- Two upright plywood supports hang under a toy robot's floor and carry its axles. This part keeps them from folding sideways.
- Datum: ground level on the robot's centreline; x across, z up.
- The supports are 2.5 mm thick, centred at x = ±19. Each has a 2.4 mm slot, open at the bottom, that ends at z = 13.5.
- The floor's underside is at z = 24.3. Supports are already pressed into it when this part goes in from below, by hand.
- Side load: 7 N at the ground under the front roller, when a child leans on the robot and shoves it.
- Keep at least 5 mm above the ground. Indoor use, dry.
- Quantity: 20,000 a year.

Without a cross-member, only shallow press fits in the floor resist the shove. The moment there is 7 × 24.3 = 170 N mm, or 85 N mm per support.

I cut a flat brace from 2.5 mm plywood by laser and halve it into the supports. Its 2.4 mm slots run from z = 13.5 up to 24.3, matching the supports' slots from below. Each support is then gripped over 10.8 mm of height, and the fork tips stop under the floor.

The prongs are about 4 mm wide. If one takes a support's whole moment, stress is 85 / 6.8 = 12 MPa. A bar 6.5 mm high joins the forks, with its lower edge at z = 7. Small chamfers at the slot mouths help a child find the supports, and the lower corners are rounded to 2 mm.

The part in CadQuery (millimetres):

```python
"""Brace. y runs up from the ground. Its two forks take the supports and stop under the floor."""

import cadquery as cq

T = 2.5  # sheet: set to each batch as measured, so that the slots follow it
GRIP = 0.1  # a slot is this much smaller than its tab
TAB_CHAMFER = 0.35
FLOOR_Z = 24.3  # underside
SUPPORT_X = 19  # middle of each axle support
SUPPORT_FACE = SUPPORT_X + T / 2
BRACE_Z = 7
BRACE_EAR = 4
BRACE_R = 2
HALVING_Z = 13.5  # where the slots of brace and supports meet


def slots(places, width, low, high):
    return (
        cq.Workplane("XY")
        .pushPoints([(x, (low + high) / 2) for x in places])
        .rect(width - GRIP, high - low)
        .extrude(T)
    )


half = SUPPORT_FACE + BRACE_EAR
gap = (
    cq.Workplane("XY", origin=(0, FLOOR_Z, 0))
    .rect(2 * (SUPPORT_FACE - T - BRACE_EAR), 2 * (FLOOR_Z - HALVING_Z))
    .extrude(T)
    .edges("|Z")
    .fillet(BRACE_R)
)
brace = (
    cq.Workplane("XY", origin=(0, BRACE_Z, 0))
    .box(2 * half, FLOOR_Z - BRACE_Z, T, centered=(True, False, False))
    .edges("|Z and <Y")
    .fillet(BRACE_R)
    .cut(gap)
    .cut(slots((-SUPPORT_X, SUPPORT_X), T, HALVING_Z, FLOOR_Z))
    .edges("|Z and >Y")
    .chamfer(TAB_CHAMFER)
)

result = brace
```
